A steering fin's shaft, 19.94 mm in diameter, swings by ±25° at up to 5 rpm in two plain bearings, one in oil and one open to the sea. Each bearing presses into an aluminium seat of 24.00 mm bore, 12 mm deep. Beyond the seat's mouth is a 2.2 mm space, 32 mm across, before a shoulder on the shaft, which the bearing must also locate endwise. The harder-worked one carries 1,160 N sideways. With eight to a vehicle, 64 are needed a year. No grease can be added.

Sea water on one bearing and no grease rule out plain steel, and bronze would make its aluminium seat corrode; acetal runs in both oil and water and doesn't corrode. It is turned from rod.

The sleeve is 11.8 mm long, so it never bottoms in its 12 mm seat before the flange is home. With the flange, the bearing length is 13.8 mm. The pressure is then 1,160 / (20 x 13.8) = 4.2 MPa, at a rubbing speed of only 5 mm/s.

The outside is 24.08 mm, a press of 0.08 mm. A wall of 2 mm passes that on to the bore, so the bore is turned to 20.12 mm and closes to about 20.04. That leaves 0.1 mm on the shaft.

A flange 30 mm across and 2 mm thick takes the end load and leaves 0.2 mm of end play at each bush. The bore's mouth is chamfered to lead the shaft in.

The model, in CadQuery:

```python
"""Fin bush. Its bore closes by the press fit, and then leaves 0.1 on the shaft."""

import cadquery as cq

STOCK_D = 20
BUSH_LONG = 12
BUSH_R = 12
BUSH_FLANGE = 2

bore, seat = STOCK_D / 2 + 0.06, BUSH_R + 0.04
bush = (
    cq.Workplane("XZ")
    .moveTo(bore, 0.2 - BUSH_LONG)
    .lineTo(seat - 0.5, 0.2 - BUSH_LONG)
    .lineTo(seat, 0.2 - BUSH_LONG + 0.5)
    .lineTo(seat, 0)
    .lineTo(15, 0)
    .lineTo(15, BUSH_FLANGE)
    .lineTo(bore + 0.5, BUSH_FLANGE)
    .lineTo(bore, BUSH_FLANGE - 0.5)
    .close()
    .revolve(360, (0, 0, 0), (0, 1, 0))
)

result = bush
```
